A carriage's drive sits under a sheet steel hood, and the motor sticks out through this end wall. The hood is pushed on from the outside with the motor already in place. Positions are given as (out from the track's centre line, up from the floor).

The motor fills 457 to 572 out and 292 to 448 up, and can be shifted 5 mm in or out. An oil pump with a litre of oil, about 3.3 kg, hangs on the wall's inner side by four M6 screws at 705 and 765 out, 265 and 405 up. Its filler, 44 mm across, is 735 out and tops out at 451 up; it is filled from above.

The hood's 3 mm top starts 516 out and has its underside at 477 up, and a front lip down to 462 with its inner face 872 out. Over the filler it is cut away from 690 to 780 out, 70 mm in from the wall's outer face. M6 screws hold the wall to the carriage at (448, 465) and (500, 465), and a door to the wall at (857, 410) and (857, 170).

Keep clear of a beam 425 out, a bar to (486, 225), levelling screws to (557, 135) and a cable chain to 108 up. 120 a year.

A closed hole round the motor would mean taking the motor off to remove the hood. The opening is therefore a notch, open toward the track: 586 out at its deepest and from 280 to 451 up. It clears the motor by 3 mm at the top and, with the motor shifted fully out, by about 9 mm at the outer side.

Above the notch remains a strip 26 mm high, which carries the two carriage screws. It is narrow, and only its outer 70 mm is welded to the hood's top. The inner 84 mm stands free until the two screws pull it against the carriage, so the hood must not be lifted by it.

The pump hangs on four 6.6 mm holes in the solid part of the wall. For its filler, the top edge is cut down 17 mm over a width of 90 mm, so a spout gets in from above.

The lower edge steps from 125 to 150 and 232 mm up, to pass the chain, the levelling screws and the bar. The wall is 3 mm DC01, which suits welding to the 3 mm top. It is laser-cut in one pass and coated with the hood.

The part in build123d (millimetres):

```python
"""Right hood wall. X starts at its inner face; Y at the track's centre line, with outward negative; Z at the hood's top, 480 above the floor."""

import math
from collections import namedtuple
from build123d import *

RIGHT = (1, 0, 0)
LEFT = (-1, 0, 0)
BOTH = (-1, 1)
HANGING = (Align.CENTER, Align.CENTER, Align.MAX)
CLEAR = {4: 4.5, 5: 5.5, 6: 6.6, 8: 9, 10: 11, 12: 13.5, 16: 18}
Holes = namedtuple("Holes", "d depth way at blind", defaults=[False])  # a pattern: size, depth, direction, mouths
DECK_L = 570
DECK_T = 30
DECK_TOP = 480
SHELF_IN = -432
PUMP_H = 200
PUMP_Y = -735
PUMP_Z = 235
HOOD_T = 3
HOOD_OUT = -875
HOOD_H = 355
HOOD_LIP = 18
LEFT_EAR_TAPS, RIGHT_EAR_TAPS = (Holes(6, 12, (-s, 0, 0), [(s * DECK_L / 2, y, 15) for y in (-448, -500)], True) for s in BOTH)
FILLER_NOTCH, MOTOR_NOTCH = (70, 90), (-586, -200, -29)
WALL_FOOT = [(-590, -HOOD_H), (-570, -330), (-494, -330), (-494, -248), (SHELF_IN, -248)]  # clears the feet and the rack bar
WALL_FRONT = [(SHELF_IN, -HOOD_T), (HOOD_OUT + HOOD_T, -HOOD_T, HOOD_T), (HOOD_OUT + HOOD_T, -HOOD_LIP), (HOOD_OUT, -HOOD_LIP), (HOOD_OUT, -HOOD_H)]
DOOR_SCREW_Y = -857
DOOR_SCREW_ZS = (-70, -310)
DOOR_HOLES = Holes(CLEAR[6], HOOD_T, RIGHT, [(0, DOOR_SCREW_Y, z) for z in DOOR_SCREW_ZS])
EAR_HOLES = Holes(CLEAR[6], HOOD_T, RIGHT, [(0, y, z - DECK_T) for _, y, z in LEFT_EAR_TAPS.at])
PUMP_TAPS = Holes(6, 10, LEFT, [(0, a * 30, PUMP_H / 2 + b * 70) for a in BOTH for b in BOTH])


def facing(point, way, back=0):
    """The place of a hole or screw that points along way, drawn back from its mouth."""
    return Plane(Vector(point) - Vector(way) * back, z_dir=-Vector(way)).location


def mouths(holes, back=0):
    return Locations(*[facing(point, holes.way, back) for point in holes.at])


def drilled(holes, d=None, depth=None):
    """Cuts a pattern of plain holes; blind ones end in the drill's point."""
    r, depth = (d or holes.d) / 2, depth or holes.depth
    with mouths(holes):
        Cylinder(r, depth, align=HANGING, mode=Mode.SUBTRACT)
    if holes.blind:
        with mouths(holes, -depth):
            Cone(0, r, r * math.tan(math.radians(31)), align=HANGING, mode=Mode.SUBTRACT)


def slab(xs, ys, zs, mode=Mode.ADD):
    """A block between two values on each axis."""
    with Locations((min(xs), min(ys), min(zs))):
        Box(*(abs(b - a) for a, b in (xs, ys, zs)), align=Align.MIN, mode=mode)


def span(size, middle=0):
    return middle - size / 2, middle + size / 2


def outline(plane, corners):
    """A face through corners (u, v) or (u, v, radius), whichever way round they run."""
    points = [corner[:2] for corner in corners]
    turning = sum(a[0] * b[1] - b[0] * a[1] for a, b in zip(points, points[1:] + points[:1]))
    with BuildSketch(plane) as face:
        Polygon(*(points if turning > 0 else points[::-1]), align=None)
        for u, v, radius in (corner for corner in corners if len(corner) == 3):
            fillet(face.vertices().sort_by_distance((u, v, 0))[0], radius)
    return face.sketch


edge, low, high = MOTOR_NOTCH
with BuildPart() as wall:
    extrude(outline(Plane.YZ, WALL_FRONT + WALL_FOOT + [(SHELF_IN, low), (edge, low, 10), (edge, high, 10), (SHELF_IN, high)]), HOOD_T)
    slab((0, HOOD_T), span(FILLER_NOTCH[1], PUMP_Y), (-20, 0), Mode.SUBTRACT)
    drilled(EAR_HOLES)
    drilled(DOOR_HOLES)
    drilled(Holes(CLEAR[6], HOOD_T, RIGHT, [(0, PUMP_Y + y, PUMP_Z + z - DECK_TOP) for _, y, z in PUMP_TAPS.at]))

result = wall.part
```
